- Reopens a hand seamer when the user lets go.
- Datum: the axis of the handles' shared pivot, a 5.85 mm pin. The free length on the pin is 11.6 mm, and jaw tails come within about 11 mm of the axis.
- The two handles are channels 11.6 mm wide inside, facing each other. With the tool shut, 18 mm behind the pivot, the inside of each back is 24.5 mm from the middle plane and leans outward to the rear by 8.5 degrees.
- Each handle swings out 11 degrees to open. The spring must still push there.
- Closing the empty tool may take at most 30 N on each handle, 100 mm behind the pivot.
- 200 cycles a day, outdoors. 20,000 a year.

The limit of 30 N at 100 mm allows 3 N·m between the handles. A torsion spring round the pivot gives this directly and needs no anchor: each leg simply lies in a channel.

I use 2.5 mm spring wire in about 3.3 turns of 12.6 mm mean diameter. The rate is 206,000 × 2.5⁴ / (64 × 12.6 × 3.27) = 3,050 N·mm per radian. Wound 35 degrees when shut, it gives at most 1.9 N·m, or 19 N at the hand. Fully open, 13 degrees remain, about 7 N.

Nominal bending stress when shut is about 1,200 MPa, which calls for hard-drawn music wire, stress relieved after coiling. Phosphate and oil protect it.

The coil is 11 mm long and 15.1 mm across, with a 10.1 mm bore well clear of the pin. The legs are cranked so that each 6 mm foot lies in the middle of its channel, along the leaning back.

These sizes and the program show the spring in the shut tool, already wound. Coiled to that shape it would not push at all. It must be coiled with its legs 35 degrees further apart: 119 degrees between their straight roots instead of 84, which makes 3.17 turns of 13.0 mm mean diameter.

CAD program (FreeCAD, mm):

```python
"""Spring. A torsion spring about z; each foot lies in the bottom of a handle's channel.

Drawn as it sits in the shut tool, wound 35 degrees from its free shape.
"""

import FreeCAD as App
import Part
from FreeCAD import Vector
from math import cos, radians, sin, tan

SHEET = 2
BACK_X = 23.8
BACK_LEAN = 8.5
KNEE_Z = -31
TANG_LEAN = 3.7
WIRE, COIL_R, COIL_PITCH, COILS = 2.5, 6.3, 2.6, 3
LEG_SPLAY, LEG_ROOT, LEG_BEND_R, FOOT_Z, FOOT_L = 42, 7, 5, -18, 6
COIL_WRAP = 360 * COILS + 180 - 2 * LEG_SPLAY
COIL_H = COIL_PITCH * COIL_WRAP / 360


def slope(angle):
    return tan(radians(angle))


def polar(radius, angle):
    return Vector(radius * cos(radians(angle)), radius * sin(radians(angle)), 0)


def back_x(z):
    """The outside of the handle's back."""
    return BACK_X - max(z, KNEE_Z) * slope(BACK_LEAN) + max(KNEE_Z - z, 0) * slope(TANG_LEAN)


def spring_corners():
    """One leg, from its tip to the coil. It is cranked so that the foot lies in the middle of the channel."""
    root = polar(COIL_R, LEG_SPLAY) - Vector(0, 0, COIL_H / 2)
    ankle = Vector(back_x(FOOT_Z) - SHEET - WIRE / 2, FOOT_Z, 0)
    return [ankle + polar(FOOT_L, BACK_LEAN - 90), ankle, root + polar(LEG_ROOT, LEG_SPLAY - 90), root]


def rounded_wire(points, radius):
    """An open polyline with an arc at each inner corner."""
    edges = []
    start = points[0]
    for before, corner, after in zip(points, points[1:], points[2:]):
        back = (before - corner).normalize()
        ahead = (after - corner).normalize()
        half = back.getAngle(ahead) / 2
        arc_start = corner + back * (radius / tan(half))
        arc_middle = corner + (back + ahead).normalize() * (radius / sin(half) - radius)
        arc_end = corner + ahead * (radius / tan(half))
        edges.append(Part.LineSegment(start, arc_start).toShape())
        edges.append(Part.Arc(arc_start, arc_middle, arc_end).toShape())
        start = arc_end
    edges.append(Part.LineSegment(start, points[-1]).toShape())
    return Part.Wire(edges)


corners = spring_corners()
leg = rounded_wire(corners, LEG_BEND_R)
coil = Part.makeHelix(COIL_PITCH, COIL_H, COIL_R)
coil.Placement = App.Placement(Vector(0, 0, -COIL_H / 2), App.Rotation(Vector(0, 0, 1), LEG_SPLAY))
other_leg = leg.rotated(Vector(0, 0, 0), Vector(0, 1, 0), 180)
path = Part.Wire([*leg.Edges, *coil.Edges, *reversed(other_leg.Edges)])

profile = Part.Wire(Part.Circle(corners[0], corners[1] - corners[0], WIRE / 2).toShape())
result = path.makePipeShell([profile], True, False, 0)
Part.show(result)
```
